Please design the gear on a robot's waist motor. It drives a 56-tooth wheel, module 2, 20° pressure angle, at 81 mm between centres.

All depths are from the motor's mounting face, along its shaft. The shaft is 19 mm with a 6 mm key; its shoulder lies 4 deep and its end 35 deep. An M6 thread in the end takes a screw with a 30 mm washer to pull the gear against the shoulder. The wheel's rim lies from 23 to 35 deep. Gear and motor are lowered together through a 60 mm bore. The motor turns at 3,000 rpm and gives 7.2 N m at peak, often reversing. The gears run in grease and should outlast the reducer. 300 a year.

The centre distance leaves no choice of teeth: 2 × 81 / 2 - 56 = 25. The tip circle is then 54 mm, which passes the 60 mm bore with the motor.

Strength is easy. At peak the teeth carry 7.2 / 0.025 = 288 N, about 35 MPa at the root over 12 mm of width. Wear decides instead, with a pitch speed of 7.9 m/s and constant reversals. So the gear is 16MnCr5, turned, broached and hobbed, then case-hardened and ground in the bore to run true.

The teeth are 14 mm wide and overlap the wheel by 1 mm on each side, so small errors in depth cost no contact. A 34 mm hub reaches back to the shaft's shoulder and leaves 4.7 mm over the keyway. The whole gear is 32 mm long, 1 mm more than the shaft beyond its shoulder, so the washer clamps the gear and not the shaft's end. The teeth are cut 0.08 mm thin, for backlash.

The model, in CadQuery:

```python
"""Waist pinion. Z = 0 is its toothed end, 36 mm deep from the motor's mounting face; +Z runs back toward the motor."""

from math import acos, cos, degrees, pi, radians, sin, tan
import cadquery as cq

LEAD_IN = 0.5


def polar(r, angle):
    return r * cos(radians(angle)), r * sin(radians(angle))


MOTOR_80_SHAFT = 19
MOTOR_80_KEY = 6
MODULE = 2
PINION_TEETH = 25
BACKLASH = 0.08
PINION_HUB = 34
PINION_L = 32
PINION_W = 14
PINION_KEYWAY = MOTOR_80_SHAFT / 2 + 2.8  # to DIN 6885


def gear_outline(teeth):
    """Involute teeth of 20 degrees, the first one on +X."""
    pitch = MODULE * teeth / 2
    base, root, tip = pitch * cos(radians(20)), pitch - 1.25 * MODULE, pitch + MODULE
    start = max(base, root)

    def half(r):
        pressure = acos(min(base / r, 1))
        return degrees((pi * MODULE / 2 - BACKLASH) / (2 * pitch) + tan(radians(20)) - radians(20) - tan(pressure) + pressure)

    radii = [start + (tip - start) * k / 4 for k in range(5)]
    outline = cq.Workplane("XY").moveTo(*polar(root, -half(start)))
    for k in range(teeth):
        a, b = 360 * k / teeth, 360 * (k + 1) / teeth
        if root < start:
            outline = outline.lineTo(*polar(start, a - half(start)))
        outline = (
            outline
            .spline([polar(r, a - half(r)) for r in radii[1:]], includeCurrent=True)
            .threePointArc(polar(tip, a), polar(tip, a + half(tip)))
            .spline([polar(r, a + half(r)) for r in radii[-2::-1]], includeCurrent=True)
        )
        if root < start:
            outline = outline.lineTo(*polar(root, a + half(start)))
        outline = outline.lineTo(*polar(root, b - half(start)))
    return outline.close()


hub = cq.Workplane("XY").circle(PINION_HUB / 2).extrude(PINION_L)
keyway = cq.Workplane("XY").box(PINION_KEYWAY, MOTOR_80_KEY, PINION_L, centered=(False, True, False))

pinion = (
    gear_outline(PINION_TEETH)
    .extrude(PINION_W)
    .union(hub)
    .faces(">Z")
    .workplane(origin=(0, 0, PINION_L))
    .cskHole(MOTOR_80_SHAFT, MOTOR_80_SHAFT + 2 * LEAD_IN, 90)
    .cut(keyway)
)

result = pinion
```
